Each arm of a toy bee turns on an upright 3 mm steel pin that ends at z = 68 (mm from the floor; other sizes from the pin's axis), above a seat at z = 44.5, and this piece drives the arm. A 4 mm upright pin, from z = 46.2 to 49.4, stands 13 behind the axis and slides 4 to each side, 67 times a minute. The arm's two halves close on it from z = 59.6 up, in a pocket that ends at z = 70.5, is 7.6 across by 6 fore and aft there, and widens downward by 0.6 degrees a side; a hole of 10.2 in the body surrounds it at z = 57, and the body's flank stands 8.4 outboard at z = 50, some 13 behind the axis, leaning inward by half a millimetre per millimetre of height. A squeezed hand puts 2 N m on it, and the toy takes two, 400,000 a year.

Torque from the hand must pass through a narrow pocket and out through one small pin, so the material has to be strong as well as slippery. Moulded acetal is both.

The top is a flat shank, 7.6 × 6 mm, that the arm cannot turn on. It sees about 34 MPa in shear at 2 N m. A sharp inside corner at its foot, at z = 59, would be a notch that acetal cracks from. So it has a radius of 0.5 mm along each flat, fading out at the shank's corners, where the hub's edge is only 0.1 mm away; the arm's ball meets the shank only from z = 59.6 up, so the radius clears it.

The drive pin pushes back with 2 N m / 13 mm = 154 N. The lever is 9.4 mm wide and 3.6 mm thick, which gives about 30 MPa in bending at the hub's edge. The inside corners there, above and below the lever, have the same 0.5 mm radius for the same reason, fading out at the lever's sides; it ends 5.3 mm from the axis, and the slot starts at 10.6 mm. Its slot is 4.2 mm wide and leaves 2.6 mm on each side at the bottom.

At the end of the stroke a square upper edge would reach 8.8 mm outboard, into the flank. A bevel 1.2 mm wide and 2.4 mm high leaves about 0.8 mm.

The hub tapers from 9.6 mm and clears the body's hole by 0.4 mm. The bore is 3.1 mm at its narrowest, cored from both ends.

The model, in CadQuery:

```python
"""Shoulder lever."""

from math import atan2, degrees, hypot, radians, tan
import cadquery as cq

RIB_DRAFT = 0.6
GAP = 0.15  # between the crank and the yoke, the bar that carries the drive pin
BODY_SEAM_Y = 8
SHOULDER_Z = 67
SHOULDER_R = 8
SHANK_W, SHANK_T, SHANK_R, SHANK_TOP = 7.6, 6, 1, 70.5
STEADY_Z = 56.9
CRANK_Y = -5
RUN = 0.1
CRANK_TOP = 42.5
THROW = 4
YOKE_Z0 = CRANK_TOP + GAP
YOKE_T = 3.5
SLOT_PLAY = 0.2
ARM_PIN_D = 4
LEVER_Z0 = YOKE_Z0 + YOKE_T + 0.2
ARM_LEVER_W = 9.4
ARM_LEVER_T, ARM_LEVER_BEVEL_W, ARM_LEVER_BEVEL_H = 3.6, 1.2, 2.4  # the bevel of its upper edge clears the sloping flank of the trunk at the end of the stroke
SHOULDER_PIN_D = 3
SHOULDER_HUB_D = 9.6
SHOULDER_HUB_Z0 = 44.5
ROOT_R = 0.5  # at the feet of shank and hub, since acetal cracks from a sharp inside corner


def peg_z(d, z0, z1, draft=RIB_DRAFT):
    """A round post or hole that is d across at z0 and widens by the draft toward z1."""
    length = abs(z1 - z0)
    way = cq.Vector(0, 0, 1 if z1 > z0 else -1)
    cone = cq.Solid.makeCone(d / 2, d / 2 + length * tan(radians(draft)), length, cq.Vector(0, 0, z0), way)
    return cq.Workplane(obj=cone)


def shank(low):
    """The flat, tapered end of a shoulder lever, which the halves of an arm are closed on."""
    length = SHANK_TOP - low
    grow = length * tan(radians(RIB_DRAFT))
    foot = cq.Sketch().rect(SHANK_W + 2 * grow, SHANK_T + 2 * grow).vertices().fillet(SHANK_R + grow).reset()
    end = cq.Sketch().rect(SHANK_W, SHANK_T).vertices().fillet(SHANK_R).reset()
    return (
        cq.Workplane("XY", origin=(0, 0, low))
        .placeSketch(foot, end.moved(cq.Location(cq.Vector(0, 0, length))))
        .loft(ruled=True)
    )


def on_plate(z0, z1, *posts):
    """A wide plate between two heights, with a radius round the foot of each post that stands on it."""
    root = cq.Workplane("XY", origin=(0, 0, z0)).circle(5 * SHOULDER_HUB_D / 2).extrude(z1 - z0)
    for post in posts:
        root = root.union(post)
    feet = [edge for face in root.faces().vals() for wire in face.innerWires() for edge in wire.Edges()]
    return root.newObject(feet).fillet(ROOT_R)


top = SHOULDER_Z - SHOULDER_R
past = 2 * ROOT_R  # the lever starts too thick by this on each face, and is cut back to a plate that is rounded into the hub

# A flat lever from its pivot toward a pin of the yoke, with a slot for the pin's whole stroke
reach = BODY_SEAM_Y - CRANK_Y
near, far = reach - 0.3, hypot(THROW, reach) + 0.3
slot_w = ARM_PIN_D + SLOT_PLAY
slot = (
    cq.Workplane("XY", origin=(0, -(near + far) / 2, LEVER_Z0 - past))
    .slot2D(far - near + slot_w, slot_w, 90)
    .extrude(ARM_LEVER_T + 2 * past)
)
lever = (
    cq.Workplane("XY", origin=(0, -far / 2, LEVER_Z0 - past))
    .slot2D(far + ARM_LEVER_W, ARM_LEVER_W, 90)
    .extrude(ARM_LEVER_T - ARM_LEVER_BEVEL_H + past)
    .faces(">Z")
    .workplane()
    .slot2D(far + ARM_LEVER_W, ARM_LEVER_W, 90)
    .extrude(ARM_LEVER_BEVEL_H + past, taper=degrees(atan2(ARM_LEVER_BEVEL_W, ARM_LEVER_BEVEL_H)))
    .cut(slot)
)

core = [peg_z(SHOULDER_HUB_D - 0.02, LEVER_Z0, end, -RIB_DRAFT) for end in (SHOULDER_HUB_Z0, top)]  # just inside the hub's skin
part = lever.intersect(on_plate(LEVER_Z0, LEVER_Z0 + ARM_LEVER_T, *core))
part = part.union(peg_z(SHOULDER_HUB_D, LEVER_Z0, SHOULDER_HUB_Z0, -RIB_DRAFT))

# Hub and shank in one: the hub's taper runs on past the shank, and trims the radius at its corners
hub = on_plate(SHOULDER_HUB_Z0, top, shank(top)).intersect(peg_z(SHOULDER_HUB_D, LEVER_Z0, SHANK_TOP + 1, -RIB_DRAFT))
part = part.union(hub).faces(">Z").edges().chamfer(0.4)

for end in (SHOULDER_HUB_Z0, SHANK_TOP):  # a core pin from each end
    part = part.cut(peg_z(SHOULDER_PIN_D + RUN, STEADY_Z, end, 0.5))

result = part
```
